The digging arm of a shaft machine telescopes: a square inner box slides 2.3 m in an outer one. This part is the top and also the bottom of the inner box's rear half. Distances run from the box's rear end.
- The box is 800 mm square outside and 4,090 mm long. Its upright sides are 30 mm thick and stand between top and bottom.
- Two sliding pads, 400 × 140 mm, lie on each face, from 20 to 420 mm, centred 325 mm either side of the middle. Each is held by two M24 bolts from inside the box, 100 and 300 mm from the pad's rear edge.
- Fully out, the box bends with up to 1,160 kN m about 1,430 mm from its rear end, and the rear pads press with 960 kN on one face.
- It works in muddy water; two pieces a year.

Bending is the main load. With 30 mm plate all round, an 800 mm box has a section modulus of 22,900 cm3, so 1,160 kN m make 51 MPa. That is low for S355 and leaves room for sideways loads, which bend the box the other way.

The plate is 2,045 mm long, half the box. The seam to the front half therefore lies some 600 mm in front of the most stressed place.

It spans the full 800 mm and rests on the upright sides. The pads sit at its edges and reach over those sides, so most of their force does not have to cross the open middle.

Four holes of 26 mm take the pad bolts, at 120 and 320 mm from the end. They are made in a jig to match the pads. The rest is a plain torch-cut rectangle.

CAD program (FreeCAD, mm):

```python
"""Inner tail plate."""

import FreeCAD as App
import Part
from FreeCAD import Vector


def grid(xs, ys): return [(x, y) for x in xs for y in ys]


def shifted(spots, dx, dy=0): return [(x + dx, y + dy) for x, y in spots]


CLEAR = {3: 3.4, 8: 9, 16: 17.5, 20: 22, 24: 26, 36: 39}
FLANGE_T = 50
INNER_W = 800
INNER_WALL = 30
INNER_FROM = -300
WEAR_Y = 325
WEAR_BOLTS = grid((100, 300), (0,))
TAIL_PAD_X = INNER_FROM + 20
DRUM_X = 5350
HEAD_L = 1450
ROOF_T = 60
ROOF_X = DRUM_X - HEAD_L - ROOF_T


def strip(length, width, thickness, *drilled):
    """A rectangular plate from x = 0, even about y = 0, with its (spots, diameter) holes."""
    plate = Part.makeBox(length, width, thickness, Vector(0, -width / 2, 0))
    holes = [Part.makeCylinder(d / 2, thickness + 2, Vector(x, y, -1))
             for spots, d in drilled for x, y in spots]
    return plate.cut(holes) if holes else plate


def pad_bolts(x):
    """Those of a wall's two wear pads, which lie at its edges, over the plates that stand behind it."""
    return shifted(WEAR_BOLTS, x, WEAR_Y) + shifted(WEAR_BOLTS, x, -WEAR_Y)


def inner_plate_length():
    return (ROOF_X - FLANGE_T - INNER_FROM) / 2


result = strip(inner_plate_length(), INNER_W, INNER_WALL, (pad_bolts(TAIL_PAD_X - INNER_FROM), CLEAR[24]))
Part.show(result)
```
